This is the fixed inner part of a drone's folding arm. It runs from the central frame to the hinge and carries the motor's leads inside.

Distances are from the tube's inner end.
- Frame: two clamping saddles, each 10 mm wide and bored 40 mm, centred at 11 and 61 mm.
- Dowels of 4 mm reach 3 mm in from above and below, at 11 mm, to keep the arm from turning.
- Hinge: a bonded socket with a 40.1 mm bore covers 145 to 200 mm. M3 screws enter it from above and below at 151 mm.
- Load: the rotor lifts up to 150 N at 602.5 mm, and the lift pulses with each turn.
- Inside: two leads of 4.6 mm and one of 3 mm.
- Outdoors, with crop spray. 2,000 a year.

Bending is greatest where the tube leaves the outer saddle, at 66 mm: 150 N × 536.5 mm = 80 N m. A 40 mm tube with a 1.5 mm wall has a section modulus of 1,683 mm³, so it sees 48 MPa. 6061-T6 yields near 240 MPa, and the margin is wanted because the load pulses.

The tube is plain drawn stock, sawn to 200 mm and anodised. Its 37 mm bore leaves ample room for the leads.

Only four holes are drilled. Two of 4.1 mm take the dowels at the inner saddle, where there is hardly any bending; at the outer saddle they would sit in the most stressed fibres. Two of 3.1 mm take the M3 screws' ends near the hinge, inside the bonded socket, which shares the load there.

The model, in OpenSCAD:

```openscad
// Inner tube.

$fn = 96;

ROOT_STATIONS = [105, 155];
DOWEL_D = 4;
TUBE_WALL = 1.5;
INNER_D = 40;
INNER_L = 200;
HINGE_R = 323;
FORK_SEAT = 29;
STOP_SCREW_X = -78;
PIN_HOLE_D = 3.1;
eps = 0.01;

INNER_START = HINGE_R - FORK_SEAT - INNER_L;

// Through both walls
module cross_hole(x, d) {
    translate([x, 0, 0])
        cylinder(d = d, h = 2 * INNER_D, center = true);
}

difference() {
    rotate([0, 90, 0])
        cylinder(d = INNER_D, h = INNER_L);
    translate([-eps, 0, 0])
        rotate([0, 90, 0])
            cylinder(d = INNER_D - 2 * TUBE_WALL, h = INNER_L + 2 * eps);

    // The saddles take the arm's bending. Dowels key the tube at the inner one only, where it isn't bent
    cross_hole(ROOT_STATIONS[0] - INNER_START, DOWEL_D + 0.1);
    cross_hole(HINGE_R + STOP_SCREW_X - INNER_START, PIN_HOLE_D);
}
```
